Inside a robot's wrist a belt on one side has to drive a reducer on the other. This shaft crosses the wrist between them, through the middle of another, hollow shaft. It turns at up to 3270 rpm with 5 N m at peak, and the belt pulls with 300 N.

Positions are along its axis from the wrist's centre, positive toward the belt:
- −72 to −66: ball bearing, bore 12 mm, clamped by an M4 end screw with washer
- −66 to −58: loose spacer
- −58 to −28: reducer input, bore 12 mm, key 4 × 4 × 12 mm at −43
- 17 to 88: the hollow shaft's 14 mm bore
- 88 to 93: 12 mm oil seal
- 94 to 102: ball bearing, bore 12 mm, slid on from the belt side
- 102 to 118: pulley, bore 12 mm, same key at 111, M4 end screw

Between −28 and 17 a radius of 10 mm is free. 400 a year.

The 14 mm bore in the middle settles the diameter: at 12.01 mm the shaft keeps about 1 mm all round and fits bearings, reducer input and pulley alike. Torsion is 16 × 5000 / (π × 12³) = 15 MPa, before the key seats are counted.

Only one collar is needed. It is 16 mm across, from −28 to −23, in the free space beside the hollow shaft. The reducer input, spacer and bearing are all drawn against it by the left end screw. For that the shaft stops at −71, 1 mm inside the bearing's face, so the washer bears on the ring.

The belt side has no shoulder, so the whole length from there to the collar passes through the hollow shaft. The pulley sits close beside its bearing, and its pull bends the shaft little.

It is turned from tempered 42CrMo4 bar. The surface under the seal is hardened and ground, and both ends are tapped M4.

The model, in OpenSCAD:

```openscad
// A5 input shaft.

$fn = 96;

PITCH = 0.7;
TAP_DRILL = 3.3;
SEAT = 0.01;

A5_SEAT = 50;
UNIT_LIP_Z = 16;
SHAFT_D = 12;
KEY_L = 12;
END_M = 4;
END_THREAD = 10;
KEY_W = 4;
KEY_DEPTH = 2.5;
TEETH_W = 14;
WRIST_BELT = 104;  // where the teeth begin, from the forearm's middle

HUB_END = WRIST_BELT + TEETH_W;
A5_INPUT_END = A5_SEAT + UNIT_LIP_Z + 6;
START = 1 - A5_INPUT_END;
SEAT_D = SHAFT_D + SEAT;
COLLAR_D = 16;
COLLAR = [-28, -23];
KEYS = [-43, 111];
EDGE = 0.4;

// The height of a 140 degree drill's point.
function point_of(d) = d / 2 * tan(20);

// A solid of revolution, each proud edge broken.
module turned_shaft() {
    r = SEAT_D / 2;
    collar_r = COLLAR_D / 2;
    rotate_extrude()
        polygon([
            [0, START],
            [r - EDGE, START],
            [r, START + EDGE],
            [r, COLLAR[0]],
            [collar_r - EDGE, COLLAR[0]],
            [collar_r, COLLAR[0] + EDGE],
            [collar_r, COLLAR[1] - EDGE],
            [collar_r - EDGE, COLLAR[1]],
            [r, COLLAR[1]],
            [r, HUB_END - EDGE],
            [r - EDGE, HUB_END],
            [0, HUB_END]
        ]);
}

// A blind thread with its tapping hole.
module tapped(m, depth, above = 1) {
    d = TAP_DRILL;
    deep = depth + 3 * PITCH;
    rotate_extrude()
        polygon([
            [0, above],
            [m / 2, above],
            [m / 2, -depth],
            [d / 2, -depth],
            [d / 2, -deep],
            [0, -deep - point_of(d)]
        ]);
}

module key_seat(z) {
    translate([SHAFT_D / 2 - KEY_DEPTH, 0, z])
        rotate([0, 90, 0])
            linear_extrude(5)
                hull()
                    for (side = [-1, 1])
                        translate([side * (KEY_L - KEY_W) / 2, 0])
                            circle(d = KEY_W);
}

difference() {
    turned_shaft();

    // Key seats and tapped ends.
    for (z = KEYS)
        key_seat(z);
    translate([0, 0, START])
        mirror([0, 0, 1])
            tapped(END_M, END_THREAD);
    translate([0, 0, HUB_END])
        tapped(END_M, END_THREAD);
}
```
